This is the body of a sampling arm's tool, two a year, measured in mm from where the wrist's axis crosses the tool's upright axis. Its front, 16 forward, takes a 40 × 38 flange (pilot 20 × 1.5, four M2.5 screws at ±16.5, ±13) and a cover from 20 up (M2 screw at -11, 36); its foot at -19 takes a 26 × 10 spigot, with M2.5 threads in its sides at -14 and a 16 mm motor rising inside to -6; a second motor, 16 × 44 with an 8 mm boss and two M2 threads at ±6.25, hangs from 54 and thrusts 80 N; and a head closes the top at 82, entering by 9 (34.9 × 30.45, side threads M2.5 at 77.5). A cable with its plugs on is laid in from the front, its 5 mm boot neck at 30 on the right, and the motors are plugged in from behind, where a sheet with M2 screws at ±17, -4 and 18 keeps dust out.

The spigot below, the upper motor and the head must line up on one axis, so I mill the body from a single block of 7075, 40 × 32 × 101 mm. A folded box would need separate blocks for the threads and the spigot's seat.

From the front, two pockets 30.5 mm deep leave side walls of 2.5 mm and a back of 1.5 mm. Their corners have a radius of 4.2 mm, so that an 8 mm cutter can reach the floor. Between them stays a 3 mm shelf, from which the upper motor hangs and on which it thrusts. A solid corner at the lower left holds the cover's screw.

From below, a 26 mm seat centres the spigot. A 24 mm bore goes on into the pocket and gives room for both motors' ends and plugs. A hatch of 28 × 37 mm in the back opens onto them.

The boot's notch is open to the front, so the cable goes in with its plugs on. Screws through the sides are countersunk. The block is tumbled and anodised.

The part in build123d (millimetres):

```python
"""Tool frame."""

import math
from build123d import *

GAP = 0.5  # between the spigot's end and the floor of its seat
LEAD_IN = 0.3
PITCH = {1.6: 0.35, 2: 0.4, 2.5: 0.45, 3: 0.5, 4: 0.7}
CLEAR = {1.6: 1.8, 2: 2.4, 2.5: 2.9, 3: 3.4, 4: 4.5}
COUNTERSINK = {2: 4.5, 2.5: 5.6, 3: 6.7, 4: 9}
DRILL_POINT = 140
SPINDLE_BOSS_D = 8
SPINDLE_SCREW_R = 6.25
FRAME_W, FRAME_D, FRAME_FOOT, FRAME_TOP = 40, 32, -19, 82
FRAME_WALL, FRAME_BACK, FRAME_POCKET_R, FRAME_BORE_D, FRAME_BORE_TOP = 2.5, 1.5, 4.5, 24, 28
FRAME_FLOOR, FRAME_BOSS, SHELF, SHELF_T = 23, (-8.5, 41), 54, 3
BOOT_Z = 30
BOOT_NECK_D = 5
HATCH_W, HATCH_Z, HATCH_FLOOR, HATCH_R = 28, (-7, 30), 4, 4.2  # the plugs' room behind the motors
BACK_SCREWS = [(x, z) for x in (-17, 17) for z in (-4, 18)]
FLANGE_SCREWS = (33, 26)
FLANGE_PILOT_D, FLANGE_PILOT_L = 20, 1.5
BOX_TOP = 87
BOX_SCREWS = [(-11, 84.5), (11, 84.5), (-11, 36)]
HEAD_SCREW_Z = 77.5
BARREL_SPIGOT_D = 26
BARREL_SPIGOT_L = 10
BARREL_SCREW_Z = FRAME_FOOT + BARREL_SPIGOT_L / 2


def section(profile):
    """The corners (radius, z) of a turned profile; a third number breaks that corner."""
    points = []
    for k, (r, z, *edge) in enumerate(profile):
        for other in (profile[k - 1], profile[(k + 1) % len(profile)]) if edge else ():
            share = edge[0] / math.dist((r, z), other[:2])
            points.append((r + (other[0] - r) * share, z + (other[1] - z) * share))
        if not edge:
            points.append((r, z))
    return points


def turned(profile):
    """The half section that is revolved about z."""
    with BuildSketch(Plane.XZ) as half:
        with BuildLine():
            Polyline(*section(profile), close=True)
        make_face()
    return half.sketch


def cutter(profile):
    with BuildPart() as room:
        revolve(turned(profile), Axis.Z)
    return room.part


def point_of(d):
    return d / 2 / math.tan(math.radians(DRILL_POINT / 2))


def tap_depths(d, engaged):
    """How deep the thread and the drilled hole go for a screw that enters so far."""
    run = math.ceil(15 * PITCH[d] + 0.1) / 10
    return engaged + run, engaged + 2 * run


def tapped(d, engaged):
    core, (thread, depth) = d - PITCH[d], tap_depths(d, engaged)
    return cutter([(0, 0), (d / 2, 0), (d / 2, -thread), (core / 2, -thread), (core / 2, -depth), (0, -depth - point_of(core))])


def countersunk(d, depth):
    r, rim = CLEAR[d] / 2, COUNTERSINK[d] / 2
    return cutter([(0, 0), (rim, 0), (r, r - rim), (r, -depth), (0, -depth)])


def seat(d, depth):
    """A flat-bottomed bore with its lead-in."""
    return cutter([(0, 0), (d / 2 + LEAD_IN, 0), (d / 2, -LEAD_IN), (d / 2, -depth), (0, -depth)])


def facing(origin, normal, x_dir=None):
    return Plane(origin=origin, x_dir=x_dir, z_dir=normal).location


def square(pitch, other=None):
    return [(x * pitch / 2, y * (other or pitch) / 2) for x, y in ((1, 1), (-1, 1), (-1, -1), (1, -1))]


SPINDLE_HOLES = [(SPINDLE_SCREW_R, 0), (-SPINDLE_SCREW_R, 0)]
UP = (Align.CENTER, Align.CENTER, Align.MIN)
FRAME_FRONT, FRAME_INSIDE = -FRAME_D / 2, FRAME_W / 2 - FRAME_WALL
FRONT_PLANE = Plane.XZ.offset(FRAME_D / 2)  # the frame's front; it looks toward the wrist


def frame_pockets():
    # above and below the shelf that carries the upper motor
    with BuildSketch(FRONT_PLANE) as pockets:
        Polygon((FRAME_BOSS[0], FRAME_FLOOR), (FRAME_INSIDE, FRAME_FLOOR), (FRAME_INSIDE, SHELF),
                (-FRAME_INSIDE, SHELF), (-FRAME_INSIDE, FRAME_BOSS[1]), FRAME_BOSS, align=None)
        with Locations((0, SHELF + SHELF_T)):
            Rectangle(2 * FRAME_INSIDE, BOX_TOP - SHELF, align=(Align.CENTER, Align.MIN))
        fillet(pockets.vertices(), FRAME_POCKET_R - 0.3)
    return pockets.sketch


def hatch_outline():
    with BuildSketch(Plane.XZ.offset(-HATCH_FLOOR)) as hatch:
        with Locations((0, sum(HATCH_Z) / 2)):
            RectangleRounded(HATCH_W, HATCH_Z[1] - HATCH_Z[0], HATCH_R)
    return hatch.sketch


def boot_notch():
    # the tool's cable is laid in here with its plugs on, and the box's cover shuts it in
    with BuildSketch(Plane.YZ.offset(FRAME_W / 2)) as notch:
        with Locations((FRAME_FRONT, BOOT_Z)):
            SlotOverall(2 * BOOT_NECK_D, BOOT_NECK_D)
    return notch.sketch


def spindle_motor_seat(depth):
    Cylinder(SPINDLE_BOSS_D / 2, depth, align=UP, mode=Mode.SUBTRACT)
    with Locations(*SPINDLE_HOLES):
        Cylinder(CLEAR[2] / 2, depth, align=UP, mode=Mode.SUBTRACT)


with BuildPart() as frame:
    with Locations((0, 0, FRAME_FOOT)):
        Box(FRAME_W, FRAME_D, FRAME_TOP - FRAME_FOOT, align=UP)
    extrude(frame_pockets(), FRAME_D - FRAME_BACK, dir=(0, 1, 0), mode=Mode.SUBTRACT)
    with Locations(facing((0, 0, FRAME_FOOT), (0, 0, -1))):
        add(seat(BARREL_SPIGOT_D, BARREL_SPIGOT_L + GAP), mode=Mode.SUBTRACT)
        Hole(FRAME_BORE_D / 2, FRAME_BORE_TOP - FRAME_FOOT)
    with Locations((0, 0, SHELF)):
        spindle_motor_seat(SHELF_T)
    with Locations(FRONT_PLANE):
        add(seat(FLANGE_PILOT_D, FLANGE_PILOT_L + LEAD_IN), mode=Mode.SUBTRACT)
        with Locations(*square(*FLANGE_SCREWS)):
            add(tapped(2.5, 4), mode=Mode.SUBTRACT)
        with Locations(BOX_SCREWS[2]):
            add(tapped(2, 3.5), mode=Mode.SUBTRACT)
    for way in (1, -1):
        with Locations(*[facing((way * FRAME_W / 2, 0, z), (way, 0, 0)) for z in (BARREL_SCREW_Z, HEAD_SCREW_Z)]):
            add(countersunk(2.5, FRAME_W / 4), mode=Mode.SUBTRACT)
    extrude(boot_notch(), -2 * FRAME_WALL, mode=Mode.SUBTRACT)
    extrude(hatch_outline(), FRAME_D / 2, dir=(0, 1, 0), mode=Mode.SUBTRACT)
    with Locations(*[facing((x, FRAME_D / 2, z), (0, 1, 0)) for x, z in BACK_SCREWS]):
        add(tapped(2, 3), mode=Mode.SUBTRACT)

result = frame.part
```
